When a hand tool staples plastic tape, this anvil in the upper jaw folds the legs of a 7 mm wide staple, of wire 0.4 mm thick and 0.55 mm wide, inward. Measured from a 2.85 mm cross pin straight above the staple, which takes the force, the folding face lies 13.2 mm below and an M3 screw crosses 6.3 mm below; a sheet bracket encloses the block, 10.3 mm wide inside and with its front wall 4.9 mm ahead. A blade rises 3.1 mm ahead of the staple to 10.9 mm below the pin, and a spring's 0.6 mm wire loops under the pin 3.1 mm off centre, on the screw tip's side. It sees 80 N per tie, 300 N at worst, 2,000 times a day, with dew and sap; 60,000 a year are needed.

Small curved grooves in a solid block suit powder pressing, because they open along the pressing direction and need no machining. The block is sintered steel, cross-drilled and tapped M3, and hardened at its face against the staple legs. Its pores are sealed with resin before plating, so no moisture stays inside.

Two grooves, 0.8 mm deep with a 3.3 mm radius, catch the legs and curl them inward. They are 1.6 mm long for 0.55 mm wire, which allows for play between the jaws.

A shallow round seat on top bears on the pin, so the screw only holds the block in place: 300 N on 2.4 x 7.5 mm is 17 MPa. The front of the underside is stepped up by 3.9 mm to let the blade in, and a notch 1.6 mm deep in the top clears the spring's loop. At 10.2 mm wide, the block has 0.1 mm of room in the bracket.

The model, in FreeCAD:

```python
"""Clincher.

The origin is the arm's pivot, so the cross pin's axis lies at x = -139.5, z = 15.6.
x runs to the rear and z up; the screw enters from the near side, at -y.
"""

import FreeCAD as App
import Part
from FreeCAD import Vector

T = 1.5
PLAY = 0.15  # pins are so much thinner than their punched holes
HEAD_PIN_D = 3
ARM_W = 15
CLINCH_X = -139.5
CLINCH_PIN_Z = 15.6
CLINCH_SCREW_Z = 9.3
CLINCH_FACE, CLINCH_TOP, CLINCH_REAR = 2.4, 14.8, -136.4
CLINCH_STEP = -140.9, 6.3  # room for the blade
SUPPORT_T = 0.8
SUPPORT_X = -145.2
JAW_FIT = 0.1  # support and clincher are screwed to the near wall, and each has this room on the far side
SPRING_Y = {"catch": 3.1}


def bore(x, z, d):
    """A hole across the piece."""
    return Part.makeCylinder(d / 2, 40, Vector(x, -20, z), Vector(0, 1, 0))


drilled = True

front, half = SUPPORT_X + SUPPORT_T, ARM_W / 2 - T - SUPPORT_T
clincher = Part.makeBox(
    CLINCH_REAR - front, 2 * (half - JAW_FIT), CLINCH_TOP - CLINCH_FACE, Vector(front, -half, CLINCH_FACE)
)
upright = [e for e in clincher.Edges if abs(e.Vertexes[0].Z - e.Vertexes[1].Z) > 1]
clincher = clincher.makeFillet(0.6, upright)
clincher = clincher.cut(bore(CLINCH_X, CLINCH_PIN_Z, HEAD_PIN_D - PLAY))  # seat on the pin, which takes the stapling force

for y in (-2.25, 2.25):  # two grooves curl the legs inward
    groove = Part.makeCylinder(3.3, 1.6, Vector(CLINCH_X - 0.8, y, CLINCH_FACE - 2.5), Vector(1, 0, 0))
    clincher = clincher.cut(groove)

# the catch spring's loop passes under the pin
loop_y = SPRING_Y["catch"] - 0.8
loop_room = Part.makeBox(20, ARM_W - loop_y, 1.6, Vector(CLINCH_X - 10, loop_y, CLINCH_TOP - 1.6))
clincher = clincher.cut(loop_room)

step = Part.makeBox(
    CLINCH_STEP[0] - front, 2 * ARM_W, CLINCH_STEP[1] - CLINCH_FACE, Vector(front, -ARM_W, CLINCH_FACE)
)
inner = [
    e
    for e in step.Edges
    if e.CenterOfMass.x > CLINCH_STEP[0] - 0.01 and e.CenterOfMass.z > CLINCH_STEP[1] - 0.01
]
step = step.makeFillet(0.5, inner)
clincher = clincher.cut(step)

if drilled:
    clincher = clincher.cut(bore(CLINCH_X, CLINCH_SCREW_Z, 3))

result = clincher.removeSplitter()
Part.show(result)
```
